A lift carriage runs in an open trough on top of a sewer crawler, and grit falls onto the trough's floor; this part is a replaceable cover for that floor, 100 a year. Take the floor's front edge and its centreline as datum. Side rails leave 90 mm between them, and an end block stands at 443 mm. A 16 mm cable socket with a 15 mm plug rises 19 mm left of centre at 11 mm, and fingers must reach it. A stop bar 60 mm wide sits directly on the floor from 76 to 103 mm. The carriage's underside passes 4 mm above the floor, and a magnet in it must work a reed switch below the floor. Two parts on the carriage hang lower: its nut passes 3 mm above the floor, within 14 mm of the centreline, and the eyes of its two links pass 2.5 mm above it, 31 to 43 mm to either side. The floor may be tapped M3, 5.5 mm deep.

Only 2.5 mm is free under the carriage's links, so this is a flat sheet: 1.5 mm 5052-H32, laser-cut and anodised. It lies 1 mm below the links and 1.5 mm below the nut. Aluminium lets the magnet's field through to the switch, where a magnetic steel would divert it.

At 89 × 442 mm it lies 0.5 mm clear of rails and end block. A 21 mm wide slot, open to the front edge, leaves 2.5 mm round the socket. A 61 × 28 mm window lets the stop bar stand on the hull itself, so the bar's load does not pass through the sheet.

Six M3 button-head screws hold it. Their heads are 1.65 mm high and end 3.15 mm above the floor, 0.85 mm below the carriage. They are too high to pass under nut or links, so they stand between the two, 19 to 25 mm from the centreline.

CAD program (CadQuery, mm):

```python
"""Trough liner. The floor's front edge lies at y = 25, its centreline at x = 0 and its surface at z = 0."""

import math
import cadquery as cq

SIDES = (1, -1)
CLEAR = {1.6: 1.8, 2: 2.4, 2.5: 2.9, 3: 3.4, 4: 4.5, 5: 5.5, 6: 6.6}


def polar(radius, angle, centre=(0, 0)):
    return centre[0] + radius * math.cos(math.radians(angle)), centre[1] + radius * math.sin(math.radians(angle))


TROUGH_FRONT = 25
LINK_PIVOT = (-21, 179)
LINK = 232
ARM_FOOT_Z = 190
KNEE = (236, -21)
ARM_RAISED = 66
BOW_SEAT_X = 30
END_Y = 468
RAIL_X = 45
LINER_SCREWS = [(s * 22, y) for s in SIDES for y in (70, 250, 430)]
CARRIAGE_HORN = 45
DECK_SOCKET = (-19, 36)


def along_arm(foot, angle, u, n):
    """A point of the arm: u toward its tip, n toward its back."""
    return polar(n, 90 - angle, polar(u, 180 - angle, foot))


def carriage_y(angle):
    """Where the arm's foot stands when the arm rises at that angle."""
    y, z = along_arm((0, ARM_FOOT_Z), angle, *KNEE)
    return LINK_PIVOT[0] + math.sqrt(LINK ** 2 - (z - LINK_PIVOT[1]) ** 2) - y


STOP_Y = round(carriage_y(ARM_RAISED)) - CARRIAGE_HORN
STOP_LENGTH = 27

liner = (
    cq.Workplane("XY")
    .moveTo(0, (TROUGH_FRONT + END_Y) / 2)
    .rect(2 * RAIL_X - 1, END_Y - TROUGH_FRONT - 1)
    .extrude(1.5)
    .edges("|Z")
    .fillet(2)
    .faces(">Z")
    .workplane(origin=(0, 0, 0))
    .moveTo(DECK_SOCKET[0], DECK_SOCKET[1] - 10)
    .slot2D(20 + 21, 21, 90)
    .cutThruAll()
    .moveTo(0, STOP_Y - STOP_LENGTH / 2)
    .rect(2 * BOW_SEAT_X + 1, STOP_LENGTH + 1)
    .cutThruAll()
    .pushPoints(LINER_SCREWS)
    .hole(CLEAR[3])
)

result = liner
```
